The centre wing of a 343 g indoor drone has two upright spars, and this piece ties them together and holds the wing's depth between them. Measure y forward from the main spar's middle and z up from the belly. The main spar's rear face is at y −0.5, with a 1.2 x 4.2 mm slot centred at z 8. The rear spar runs from y −71.25 to −72.75, with a slot 1.2 x 1.7 mm at z 2.6.

A 0.5 mm belly skin lies below. Above is a 1 mm deck whose top falls from z 15.8 at the front to 5.8 at the rear; it has a slot 1.4 mm wide from y −68.2 to −3.8. Servo plugs of 5 x 2.9 mm must pass at y −25, z 6. In a 3 g turn the piece collects about 0.3 N of lift. Build quantity is twelve a year.

Lift of 0.3 N is little, so location and glue area decide the shape. I choose 1 mm spruce, laser-cut, because the outline is flat and the tenons come out true to the slots.

The body fills the space from skin to deck, 14.3 mm high at the main spar and 4.3 mm at the rear one. A 4 mm tenon enters the main spar and a 1.5 mm one the rear spar. Both sit near mid-height, where the spars are least stressed in bending. Between y −68 and −4 the top edge rises through the deck's slot and ends flush, so the deck is located and glued on both sides of the rib.

The lead hole is 7 mm across, since the plug's diagonal is 5.8 mm. It leaves 2 mm of wood below and 2.8 mm above.

The part in FreeCAD (millimetres):

```python
"""Rib. Between the spars, with a tenon in each and its top edge flush with the deck.

It is drawn lying flat: x here is the wing's y (forward from the main spar's middle), and y here is the wing's z (up from the belly).
"""

import math
import FreeCAD as App
import Part
from FreeCAD import Vector

SKIN, DECK, EDGE_H = 0.5, 1, 1.52  # foam skins and decks, and the closing edge where both are glued together
SPAR_T = 1
RIB_T = 1
REAR_SPAR, REAR_SPAR_T = -72, 1.5
TENON_Z = 8
TENON_H = 4
TAB_END = 4
REAR_TENON_Z, REAR_TENON_H = 2.6, 1.5           # at the rear spar's middle, where it isn't stressed
DUCT_Y, DUCT_Z, DUCT_D = -25, 6, 7              # way of the servo leads, and their plugs, through the ribs
TAIL, WEDGE = -102, 8                           # the section's straight back: where it ends, and its slope


def cos(angle):
    return math.cos(math.radians(angle))


def tan(angle):
    return math.tan(math.radians(angle))


def top(y, inset=0):
    """Height of the straight back at y, or of a line inset below it."""
    return EDGE_H + (y - TAIL) * tan(WEDGE) - inset / cos(WEDGE)


def plate(*points):
    """A polygon, as thick as the rib."""
    corners = [Vector(x, y, 0) for x, y in points]
    return Part.Face(Part.makePolygon(corners + corners[:1])).extrude(Vector(0, 0, RIB_T))


def patch(x0, x1, y0, y1):
    """A rectangle between limits, as thick as the rib."""
    return Part.makeBox(x1 - x0, y1 - y0, RIB_T, Vector(x0, y0, 0))


SPAR_BACK = -SPAR_T / 2
REAR_FRONT = REAR_SPAR + REAR_SPAR_T / 2


def bay(back, front):
    """The centre section's inside between two chord stations."""
    inside = plate((back, SKIN), (front, SKIN), (front, top(front, DECK)), (back, top(back, DECK)))
    return inside.cut(Part.makeCylinder(DUCT_D / 2, RIB_T, Vector(DUCT_Y, DUCT_Z, 0)))


def tenons(back, back_l, front, front_l):
    return [
        patch(back - back_l, back, REAR_TENON_Z - REAR_TENON_H / 2, REAR_TENON_Z + REAR_TENON_H / 2),
        patch(front, front + front_l, TENON_Z - TENON_H / 2, TENON_Z + TENON_H / 2),
    ]


tab = (REAR_SPAR + TAB_END, -TAB_END)
rib = bay(REAR_FRONT, SPAR_BACK).multiFuse([
    *tenons(REAR_FRONT, REAR_SPAR_T, SPAR_BACK, SPAR_T),
    plate(*((y, top(y, DECK + 0.5)) for y in tab), *((y, top(y)) for y in reversed(tab))),
])

result = rib.removeSplitter()
Part.show(result)
```
